Behind the deck of a small quadcopter, one part must carry the following: a positioning module of 20 x 15 x 5.5 mm that needs open sky, an 11 x 11 x 3 mm receiver with a 5 mm aerial below it, and two video antennas with 3.2 mm stems, 15 mm caps and leads that end in 2 mm square plugs. It is held by two round posts, 5 mm across and 25 mm tall, that stand on the deck 12.5 mm to each side and 82 mm behind the craft's centre; deck and lid end about 86 mm behind, and a battery covers the lid. The antennas stand 40 mm out of their seats and must clear propeller discs of 65 mm radius centred 88 mm out and 70 mm behind; the tail gets knocked in crashes, and 300 are built a year.

Everything here needs distance from the battery, so I hang it behind the deck on two upright rails, 2.3 mm thick, that meet at the back in a leaning U. Printing in PA12 powder makes the hollow part and its slanted bores in one piece, without supports.

Ribbed sleeves push onto the two posts. The module lies in an open-topped pocket with 0.3 mm of play, just behind the lid, where the pack doesn't cover it. The receiver sits under it on ledges cut into the rails, and its aerial hangs between them.

The antenna sockets lean outward and back, some 43 degrees from upright, which keeps the caps more than 5 mm outside the propeller discs in plan. Each socket is 21 mm long and runs into its rail, with a web to stay it. Four crush ribs grip 11 mm of stem, and a 2.6 mm square way beyond lets the plug through first. A 6.5 mm hole at the back takes a spare SMA socket.

The part in FreeCAD (millimetres):

```python
"""Tail, where it sits on the craft: y runs to the rear from the craft's centre, z runs up, and the deck's top is at z = 14.5."""

import math
import FreeCAD as App
import Part
from FreeCAD import Vector

ARM_T = 5
PLATE_T = 2.5
STANDOFF_D = 5
STANDOFF_L = 25
ARM_Z = 7
MIDDLE_Z = ARM_Z + ARM_T
DECK_Z = MIDDLE_Z + PLATE_T
TOP_Z = DECK_Z + STANDOFF_L
POST_X = 12.5
REAR_POST = (POST_X, 82)
PRINT_PLAY = 0.3
SLEEVE_D = 7.6
SEAM_W = 0.6
SEAM_DEEP = 0.3
RAIL_IN, RAIL_OUT = 4.7, 7
RAIL = [(81.4, 17, 1), (125, 19, 0), (125, 45, 0), (104.4, 45, 0), (104.4, 31, 0), (81.4, 31, 0)]
POCKET_X, POCKET_FROM, POCKET_TO, POCKET_Z, POCKET_WALL, POCKET_TOPS = 12, 86.6, 105.2, 30, 1.6, (45.5, 41)
POCKET_SHOULDER, TAIL_SEAMS = [(POCKET_X, 38, 0), (POCKET_X, 46, 0), (POCKET_X - 0.7, 46, 0)], (32, 35)
SPARE_SOCKET, SPARE_LEAN, SPARE_HOLE, SPARE_CAP = (0, 114.9, 32.7), 32, 6.5, 2  # for an SMA bulkhead
ANTENNA_AT, ANTENNA_WAY = (15.7, 114.4, 36.3), (0.56, 0.4, 0.725)
SOCKET_D = 6.6
SOCKET_L = 21
STEM_D = 3.2
STEM_IN = 11
WEB_T, PLUG_WAY = 2.4, 2.6  # a U.FL plug, 2 x 2, passes between a socket's ribs and on through its floor
RIBS, RIB_R, RIB_GRIP = 4, 0.5, 0.3  # crush ribs that grip an antenna's stem or a post
GPS_SIZE = (20, 15, 5.5)  # the module that the tail's pocket is made for
RECEIVER_SIZE = (11, 11, 3)
XY = App.Placement()
XZ = App.Placement(Vector(0, 0, 0), App.Rotation(Vector(1, 0, 0), 90))
YZ = App.Placement(Vector(0, 0, 0), App.Rotation(Vector(1, 1, 1), 120))


def profile(corners):
    """A face through corners, each rounded to its radius."""
    spots, edges = [], []
    for before, (x, y, r), after in zip(corners[-1:] + corners, corners, corners[1:] + corners[:1]):
        p = Vector(x, y, 0)
        a = (Vector(before[0], before[1], 0) - p).normalize()
        b = (Vector(after[0], after[1], 0) - p).normalize()
        half = a.getAngle(b) / 2
        back = r / math.tan(half)
        middle = p + (a + b).normalize() * (r / math.sin(half) - r) if back > 1e-6 else None
        spots.append((p + a * back, middle, p + b * back))
    for (start, middle, end), following in zip(spots, spots[1:] + spots[:1]):
        if middle is not None:
            edges.append(Part.Arc(start, middle, end).toShape())
        if (following[0] - end).Length > 1e-6:
            edges.append(Part.LineSegment(end, following[0]).toShape())
    return Part.Face(Part.Wire(edges))


def prism(corners, start, end, plane=XY):
    """A profile on a plane, extruded from start to end along the plane's normal."""
    face = profile(corners)
    face.translate(Vector(0, 0, start))
    return face.extrude(Vector(0, 0, end - start)).transformed(plane.toMatrix())


def block(width, length, height, at):
    """A box that stands on the point at, centred in x and y."""
    x, y, z = at
    return Part.makeBox(width, length, height, Vector(x - width / 2, y - length / 2, z))


def flipped(corners, sx=-1, sy=1):
    return [(sx * x, sy * y, *rest) for x, y, *rest in corners]


def whole(half):
    """An outline that is symmetric about the y axis."""
    return half + flipped([c for c in half[::-1] if c[0]])


def pair(*spots):
    return [(s * x, y) for x, y in spots for s in (1, -1)]


def gripping_bore(d, length):
    """The room for a rod that is pushed in from z = 0 downward: crush ribs, and a lead-in."""
    bore = Part.makeCylinder((d + PRINT_PLAY) / 2, length, Vector(0, 0, -length))
    rib_at = d / 2 - RIB_GRIP + RIB_R
    corners = [(rib_at + RIB_R * math.cos(math.radians(a)), RIB_R * math.sin(math.radians(a)), 0) for a in (180, 300, 60)]
    ribs = []
    for i in range(RIBS):
        rib = prism(corners, -length, 0)
        rib.rotate(Vector(0, 0, 0), Vector(0, 0, 1), 360 / RIBS * i)
        ribs.append(rib)
    lead_in = Part.makeCone(d / 2 - RIB_GRIP - 0.1, d / 2 + 0.5, 1.2, Vector(0, 0, -1.2))
    return bore.cut(ribs).fuse(lead_in).removeSplitter()


def antenna_plane(s):
    """At the mouth of an antenna socket, with z along the antenna and y level."""
    (x, y, z), (a, b, c) = ANTENNA_AT, ANTENNA_WAY
    way = Vector(s * a, b, c).normalize()
    x_dir = way.cross(way.cross(Vector(0, 0, 1))).normalize()
    return App.Placement(Vector(s * x, y, z), App.Rotation(x_dir, way.cross(x_dir), way, "ZXY"))


def from_below(spots, z):
    return [App.Placement(Vector(x, y, z), App.Rotation(Vector(1, 0, 0), 180)) for x, y in spots]


GPS_AT = (0, (POCKET_FROM + POCKET_TO) / 2, POCKET_Z + POCKET_WALL)
RECEIVER_AT = (*GPS_AT[:2], GPS_AT[2] - RECEIVER_SIZE[2])

box = whole([(POCKET_X, POCKET_FROM, 0.8), (POCKET_X, POCKET_TO - 1.8, 1), (POCKET_X - 1.8, POCKET_TO, 1)])
cap = App.Placement(Vector(*SPARE_SOCKET), App.Rotation(Vector(1, 0, 0), -SPARE_LEAN))
stem_bore, post_bore = gripping_bore(STEM_D, STEM_IN), gripping_bore(STANDOFF_D, STANDOFF_L)

# two rails, which meet behind in a leaning U
tail = prism(whole([(RAIL_OUT, -60, 0), (RAIL_OUT, RAIL_OUT, RAIL_OUT)]), -50, 0, cap)
tail = tail.common(prism(RAIL, -2 * RAIL_OUT, 2 * RAIL_OUT, YZ))

# pocket, on gussets
tail = tail.fuse(prism(box, POCKET_Z, POCKET_TOPS[0])).removeSplitter()
tail = tail.cut(prism([(POCKET_FROM, POCKET_TOPS[0], 0), (POCKET_TO, POCKET_TOPS[1], 0), (POCKET_TO, 50, 0), (POCKET_FROM, 50, 0)], -20, 20, YZ))
for s in (1, -1):
    tail = tail.cut(prism(flipped(POCKET_SHOULDER, s), -POCKET_TO, POCKET_TO, XZ))
    post_gusset = prism(flipped([(6, 83.5, 0), (POST_X, 82, 0), (POCKET_X - 0.4, 88, 0), (6, 88, 0)], s), 21, TOP_Z - 1)
    tail = tail.fuse(post_gusset).removeSplitter()
    gusset = prism([(POCKET_FROM + 0.5, 22, 0), (POCKET_TO - 4, POCKET_Z + 0.5, 0), (POCKET_FROM + 0.5, POCKET_Z + 0.5, 0)], s * 9.2 - 2.6, s * 9.2 + 2.6, YZ)
    tail = tail.fuse(gusset).removeSplitter()
    tail = tail.cut([block(2 * SEAM_DEEP, 32, SEAM_W, (s * POCKET_X, POCKET_TO, z - SEAM_W / 2)) for z in TAIL_SEAMS])

    # an antenna's socket runs right into the rail, and a web stays it
    mouth = antenna_plane(s)
    socket = Part.makeCylinder(SOCKET_D / 2, SOCKET_L, Vector(0, 0, -SOCKET_L)).transformed(mouth.toMatrix())
    tail = tail.fuse(socket).removeSplitter()
    web = prism([(0, -5, 0), (0, 2 - SOCKET_L, 0), (-7.5, -11, 0)], -WEB_T / 2, WEB_T / 2, mouth * XZ)
    tail = tail.fuse(web).removeSplitter()

tail = tail.cut(block(2 * RAIL_IN, POCKET_TO - 78, POCKET_Z + POCKET_WALL - 10, (0, (POCKET_TO + 78) / 2, 10)))
tail = tail.cut(prism(whole([(RAIL_IN, -8, 0), (RAIL_IN, RAIL_IN, RAIL_IN)]), -SPARE_CAP - 25, -SPARE_CAP, cap))
tail = tail.cut(Part.makeCylinder(SPARE_HOLE / 2, SPARE_CAP, Vector(0, 0, -SPARE_CAP)).transformed(cap.toMatrix()))
for at, (width, length, _) in ((GPS_AT, GPS_SIZE), (RECEIVER_AT, RECEIVER_SIZE)):
    tail = tail.cut(block(width + 2 * PRINT_PLAY, length + 2 * PRINT_PLAY, 20, at))
tail = tail.cut(block(2 * RAIL_IN, 6, 10.5, (0, POCKET_FROM, POCKET_Z)))

plug_way = block(PLUG_WAY, PLUG_WAY, SOCKET_L - STEM_IN + 2, (0, 0, -SOCKET_L - 2))
for mouth in (antenna_plane(1), antenna_plane(-1)):
    tail = tail.cut(stem_bore.transformed(mouth.toMatrix()))
    tail = tail.cut(plug_way.transformed(mouth.toMatrix()))

sleeve = Part.makeCylinder(SLEEVE_D / 2 + 0.2, STANDOFF_L, Vector(0, 0, -STANDOFF_L))
for post in from_below(pair(REAR_POST), DECK_Z):
    tail = tail.fuse(sleeve.transformed(post.toMatrix())).removeSplitter()
    tail = tail.cut(post_bore.transformed(post.toMatrix()))

result = tail.removeSplitter()
Part.show(result)
```
